A battery box of about 5 kg hangs on the outside of a lifter's frame and turns with it into every position. The frame member is a 50 mm square tube with 4 mm outer corners. Its front face has two M6 threads, 84 mm apart and 25 mm in from the outer edge. The box's 196 mm long floor faces the tube's outer side with a 3 mm gap; it runs from 42 mm in front of the tube's face to 66 mm behind it. What's wanted is the piece that joins the two, so that the box comes off from the front. Yearly need: 600.

The screws are on one face of the tube and the box is beside the next, so an angle that wraps the corner joins them with one bend. I laser-cut it from 3 mm S235, which fills the gap exactly, and fold it with a 3 mm inside radius that fits the tube's 4 mm corner.

One leg lies between tube and box and reaches 45 mm back, all of it on the box's floor, where it is spot welded. The other lies 45 mm across the tube's front and has two 6.6 mm holes at 84 mm pitch. With the pane flat, or the box on top, its weight goes into the tube's corner as well as the screws; otherwise the screws carry it.

At 134 mm long it leaves 25 mm beyond each screw. The front leg's free corners are rounded to 5 mm.

CAD program (build123d, mm):

```python
"""Battery bracket."""

from build123d import *

ADD, CUT = Mode.ADD, Mode.SUBTRACT
TUBE = 50
SIDE_SCREW_PITCH = 84
BRACKET_T, BRACKET_R, BRACKET_LEG, BRACKET_CORNER_R = 3, 3, 45, 5
BATTERY_BRACKET = (134, 45)
M6_CLEAR = 6.6


def rod(d, z0, z1, mode=ADD):
    with Locations((0, 0, (z0 + z1) / 2)):
        Cylinder(d / 2, abs(z1 - z0), mode=mode)


def bent_section(plane, points, thickness, radius):
    """Sheet that lies to the right of the line through the points, bent at each of them."""
    corners = [Vector(p) for p in points]
    ways = [(b - a).normalized() for a, b in zip(corners, corners[1:])]
    rights = [Vector(w.Y, -w.X) for w in ways]
    mitres = [rights[0], *((a + b) / (1 + a.dot(b)) for a, b in zip(rights, rights[1:])), rights[-1]]
    with BuildSketch(plane) as section:
        with BuildLine():
            FilletPolyline([p + m * thickness / 2 for p, m in zip(corners, mitres)], radius=radius + thickness / 2)
        trace(line_width=thickness)
    return section.sketch


size = BATTERY_BRACKET
screw_pitch = SIDE_SCREW_PITCH

length, flange = size
with BuildPart() as part:
    extrude(bent_section(Plane.YZ, [(-flange, BRACKET_T), (BRACKET_T, BRACKET_T), (BRACKET_T, -BRACKET_LEG)], BRACKET_T, BRACKET_R), length / 2, both=True)
    fillet(part.edges().filter_by(Axis.Z).group_by(Axis.Y)[0], BRACKET_CORNER_R)
    with Locations((0, -TUBE / 2)), GridLocations(screw_pitch, 0, 2, 1):
        rod(M6_CLEAR, 0, BRACKET_T, CUT)

result = part.part
```
